Four of these coils form the upper tier that sweeps an electron microscope's beam in two directions. They stand in air, 90° apart, round a 10 mm vacuum tube, in a plastic former that fills a 30 mm bore; the former's pockets are cut to suit the coil, with flat floors 7.5 mm from the beam axis and centres 15 mm below the flange that closes the bore. Each coil must give 34 ampere-turns at 0.25 A, while a second tier, centred 40 mm lower, needs 50 ampere-turns at the same current from coils of the same outline; make 320 a year for the upper tier.

At 0.25 A, 34 ampere-turns take 136 turns. They are wound from 0.3 mm self-bonding copper wire on a mandrel, so the coil holds its shape without a bobbin.

The coil is a racetrack of 24 × 12 mm, 5 mm thick, with a 16 × 4 mm window. Its long sides lie along the beam, which then stays in the field longer than with a round coil of the same width. At 24 mm long it ends 3 mm below the flange.

The width is limited by the next coil. At 12 mm the inner edges of two neighbours are 2.1 mm apart (1.5 mm × √2); at 15 mm they would touch. The outer edges reach 13.9 mm from the axis, inside the bore's 15 mm radius.

The winding's section is 4 × 5 mm. The 136 turns fill about half of it with copper (136 × 0.0707 = 9.6 mm²). The lower tier's 199 turns do the same in 0.25 mm wire (199 × 0.049 = 9.8 mm²), so one mandrel serves both tiers. In 0.25 mm wire the 136 turns would fill only a third, and the coil would come out too narrow for its pocket.

CAD program (CadQuery, mm):

```python
"""Scan coil."""

import cadquery as cq

SCAN_COIL = (24, 12)
SMALL_COIL_T = 5

length, width = SCAN_COIL

result = (
    cq.Workplane("XY")
    .slot2D(length, width)
    .slot2D(length - 8, width - 8)
    .extrude(SMALL_COIL_T)
)
```
